Under the tip of a therapy robot's forearm hangs a load cell in a metal cup, which needs a smooth cover against fingers, sleeves and knocks. With the cell's axis at x = 0, x toward the tip and heights from the arm's underside, the arm is 90 mm wide and ends in a round 116 mm across about that axis; the cup is 102 mm across and 24 mm deep, with M3 threads in its underside 44.5 mm to each side, and a plug and lead run back from it at 11 mm depth and rise into the arm at x = -76. A table moves below, so nothing may hang lower than 35 mm; 40 are needed a year.

At 40 a year a deep, rounded shell with a ramp is cheapest printed. Resin is smooth enough to paint to match the arm.

The outline repeats the arm's, 116 mm across at the round and 90 mm behind it, so cover and arm read as one body. Walls and floor are 3 mm, which leaves 4 mm beside the cup. With the 24 mm cup the depth comes to 27 mm below the arm, and the floor lies flat on the cup. Two M3 screws pull it there, and it comes off in a minute when the plug must be reached. A rim that reached the arm's underside would hold the floor off the cup, and the screws would then bend the shell: a print can come out 0.2 mm too deep, and paint adds 0.1 mm on the rim and 0.1 mm on the arm, 0.4 mm in all. The rim therefore stops 0.5 mm short of the arm.

Plug and lead need room back to x = -76. From x = -92 the floor therefore ramps up at 25 degrees, so that a sleeve or hand slides off. It is cut at x = -144, where the ramp is still 1.8 mm high, because a feather edge would chip.

Left sharp, the lower edge, where floor and ramp meet the walls, would catch fingers and sleeves. It is rounded to 1.5 mm, which the 3 mm walls allow. The low back edge of the cut is sanded round before painting, and so is the rim's outer edge, which the arm's own rounded edge leaves open to fingers.

CAD program (OpenSCAD, mm):

```openscad
// Nose cover.

$fn = 192;

CLEAR_3 = 3.4;  // clearance hole of an M3 screw
HUB_R = 58;
FOREARM_W = 90;
NOSE_DEEP = 27;
NOSE_RAMP = [150, 92];
NOSE_GAP = 0.5;   // between rim and arm, for paint and print
NOSE_EDGE = 1.5;  // the lower edge's radius
CUP_DEEP = 24;
CUP_SCREW_R = 44.5;
NECK_R = 14;      // between hub and forearm
RAMP_R = 20;      // between floor and ramp
eps = 0.01;

// Steps around the lower edge, from floor to wall: [in from the wall, up from the floor]
function edge_steps(r) = r > 0
    ? [for (a = [0:10:90]) [r * (1 - sin(a)), r * (1 - cos(a))]]
    : [[0, 0]];

// Side view of floor and ramp, x along the arm and y up, moved inward by inset
module ramp_profile(inset) {
    run = NOSE_RAMP[0] + 20 - NOSE_RAMP[1];
    rise = NOSE_DEEP + 10;
    intersection() {
        offset(r = RAMP_R - inset) offset(delta = -RAMP_R)
            polygon([
                [-NOSE_RAMP[1], -NOSE_DEEP],
                [80, -NOSE_DEEP],
                [80, -NOSE_DEEP + 4 * rise],
                [-NOSE_RAMP[1] - 4 * run, -NOSE_DEEP + 4 * rise]
            ]);
        translate([6 - NOSE_RAMP[0], -NOSE_DEEP])
            square([NOSE_RAMP[0] - 6, NOSE_DEEP]);
    }
}

module nose(inset, edge = 0) {
    floor_z = inset - NOSE_DEEP;
    hub = HUB_R - inset;
    half = FOREARM_W / 2 - inset;
    neck_y = half + NECK_R;
    neck_x = -sqrt(pow(hub + NECK_R, 2) - pow(neck_y, 2));
    steps = edge_steps(edge);

    // hub
    rotate_extrude()
        polygon(concat(
            [[0, 0], [0, floor_z]],
            [for (s = steps) [hub - s[0], floor_z + s[1]]],
            [[hub, 0]]
        ));

    // forearm, with the ramp
    hull()
        for (s = steps)
            rotate([90, 0, 0])
                linear_extrude(2 * (half - s[0]), center = true)
                    ramp_profile(inset + s[1]);

    // necks, hollowed around the centres of their fillets
    for (side = [0, 1])
        mirror([0, side, 0])
            difference() {
                translate([0, 0, floor_z])
                    linear_extrude(-floor_z)
                        polygon([[0, 0], [neck_x, neck_y], [neck_x, 0]]);
                translate([neck_x, neck_y, 0])
                    rotate_extrude()
                        polygon(concat(
                            [[0, 1], [0, floor_z - 1], [NECK_R + edge, floor_z - 1]],
                            [for (s = steps) [NECK_R + s[0], floor_z + s[1]]],
                            [[NECK_R, 1]]
                        ));
            }
}

difference() {
    nose(0, NOSE_EDGE);  // rounded where floor and ramp meet the walls
    nose(NOSE_DEEP - CUP_DEEP);

    // only the floor bears, on the cup
    translate([-NOSE_RAMP[0], -70, -NOSE_GAP])
        cube([NOSE_RAMP[0] + 80, 140, NOSE_GAP + 1]);

    // nose screws
    for (a = [90, 270])
        rotate([0, 0, a])
            translate([CUP_SCREW_R, 0, -NOSE_DEEP - eps])
                cylinder(d = CLEAR_3, h = NOSE_DEEP - CUP_DEEP + 2 * eps);
}
```
